The hose of a pool cleaner must turn freely on its head, and this piece joins the two. Measure from the end face of the head's neck, whose 42.5 mm bore is 20 mm deep. On that face lies an acetal washer, 47 mm outside, 42.5 mm inside and 1.5 mm thick. A second one lies under the ceiling of a retaining nut, 6.5 mm up. The nut's own bore is 42.5 mm, ends 10.5 mm up, and is passed over the piece from the hose side. The hose has a push-on cuff of 38 mm bore and pulls with up to 100 N. Water carries leaves and 8 mm grit through it, with chlorine and sun outside. 30,000 a year.

PP slides well on acetal, stands chlorine and moulds cheaply. Plain PP turns brittle in the sun, so it must be a UV-stabilised grade. I part the mould under the shoulder, with slides only round the ridges, so that no seam crosses the journals or the cuff's seat.

The shoulder is 47 mm across and 3 mm thick, which leaves 0.5 mm of end play between the washers. At 100 N its root sees 100 / (π x 42 x 3) = 0.25 MPa in shear. A 42 mm pilot reaches 10 mm below it and steadies the piece in the neck.

Above the shoulder nothing exceeds 42.1 mm, so the nut passes over. The cuff's seat widens from 38 mm at the tip to 39 mm at the ridges and so stretches the cuff along some 26 mm. Two ridges of 41.7 mm stop it there. The bore narrows smoothly from 38 to 33.8 mm, with no step inside it for leaves to catch on.

The part in CadQuery (millimetres):

```python
"""Hose spigot. Its tip has the cuff's bore and its taper stretches the cuff from there on, so that it grips all the way to the ridges."""

import cadquery as cq

NECK_END = 659.5
JOURNAL_D, COLLET_D, COLLET_T, WASHER_T, PILOT_LENGTH = 42, 47, 3, 1.5, 10
NUT_TOP = 670
HOSE_D, HOSE_GRIP, SPIGOT_TIP, SPIGOT_RIDGES, RIDGE_T = 38, 1, 709, (674.5, 681), 2.6  # cuff of 38 mm pool hose


def turned(*profile):
    """A body of revolution about z, from corners (radius, height) or (radius, height, fillet)."""
    corners = [p[:2] for p in profile]
    section = cq.Sketch().polygon(corners + corners[:1])
    for p in profile:
        if len(p) > 2:
            section.reset().vertices(cq.selectors.NearestToPointSelector((p[0], p[1], 0))).fillet(p[2])
    return cq.Workplane("XZ").placeSketch(section.reset()).revolve(360, (0, 0, 0), (0, 1, 0))


def spigot_bore():
    """Corners of the spigot's bore, from its lower end up; z = 0 is the underside of its shoulder."""
    base = NECK_END + WASHER_T
    step, tip = NUT_TOP - base, SPIGOT_TIP - base
    return [(JOURNAL_D / 2 - 2, -PILOT_LENGTH), (JOURNAL_D / 2 - 2.3, step - 5), (HOSE_D / 2 - 1.6, step), (HOSE_D / 2 - 2.1, tip)]


base = NECK_END + WASHER_T
r, crest, groove, tip = JOURNAL_D / 2, JOURNAL_D / 2 - 0.15, (HOSE_D + HOSE_GRIP) / 2, SPIGOT_TIP - base
ridges = [p for s in SPIGOT_RIDGES for z in [s - base] for p in ((groove, z - RIDGE_T / 2), (crest, z - RIDGE_T / 2 + 0.2, 0.8), (crest, z + RIDGE_T / 2 - 0.2, 0.8), (groove, z + RIDGE_T / 2))]
shoulder = [(r - 0.6, -PILOT_LENGTH), (r - 0.05, 0.6 - PILOT_LENGTH), (r + 0.05, 0), (COLLET_D / 2, 0), (COLLET_D / 2 - 0.05, COLLET_T), (r + 0.05, COLLET_T), (r - 0.05, NUT_TOP - base), (groove, NUT_TOP - base + 1)]

result = turned(*shoulder, *ridges, (HOSE_D / 2, tip, 1.2), *spigot_bore()[::-1])
```
